- Two of these carry an instrument deck between two parallel chassis beams, one on each beam's inner wall.
- Deck: 5 mm plate with its underside level. It has three M4 threads at each side, 14 mm from the beam's wall and 75 mm apart. Screws come from below.
- Beam: upright wall with two M5 threads, 120 mm apart and 14 mm below the deck's underside, centred on the same middle as the deck's threads.
- Load: deck and instruments weigh about 12 kg. A threefold jolt puts 177 N on each side.
- A hexagon key must reach every screw with the deck in place.
- Outdoors: wet, with some road salt.
- The same part should serve left and right. 6 a year.

Nothing here needs a special section, so the part is stock 25 x 25 x 3 mm angle in 6063, sawn to 180 mm and drilled. The length leaves 15 mm beyond the outer deck screws.

The load acts 14 mm from the wall. At the leg's root it bends with 177 x 12.5 = 2,210 N mm on a section of 180 x 3² / 6 = 270 mm³, which is 8 MPa. The 3 mm leg is ample.

Deck holes are 4.5 mm and wall holes 5.5 mm. The wall screws sit 15 mm along from the nearest deck screws, so heads and keys don't meet in the corner. Both rows are symmetrical about the middle, and the angle turned end for end fits the other beam.

The model, in CadQuery:

```python
"""Deck angle, drawn upside down: y = 0 is the deck's underside and +y points down.

The corner lies on the z axis; the deck rests on the x leg, the y leg lies on the beam.
"""

import cadquery as cq

CLEAR = {3: 3.4, 4: 4.5, 5: 5.5, 6: 6.6}  # ISO 273, medium
ANGLE, ANGLE_T, ANGLE_L = 25, 3, 180
ANGLE_GAUGE, ANGLE_DECK_HOLES, ANGLE_WALL_HOLES = 14, (-75, 0, 75), (-60, 60)

angle = (
    cq.Workplane("XY")
    .polyline([(0, 0), (ANGLE, 0), (ANGLE, ANGLE_T), (ANGLE_T, ANGLE_T), (ANGLE_T, ANGLE), (0, ANGLE)])
    .close()
    .extrude(ANGLE_L / 2, both=True)
    .copyWorkplane(cq.Workplane("XZ"))
    .pushPoints([(ANGLE_GAUGE, z) for z in ANGLE_DECK_HOLES])
    .hole(CLEAR[4])
    .copyWorkplane(cq.Workplane("YZ", origin=(ANGLE_T, 0, 0)))
    .pushPoints([(ANGLE_GAUGE, z) for z in ANGLE_WALL_HOLES])
    .hole(CLEAR[5])
)

result = angle
```
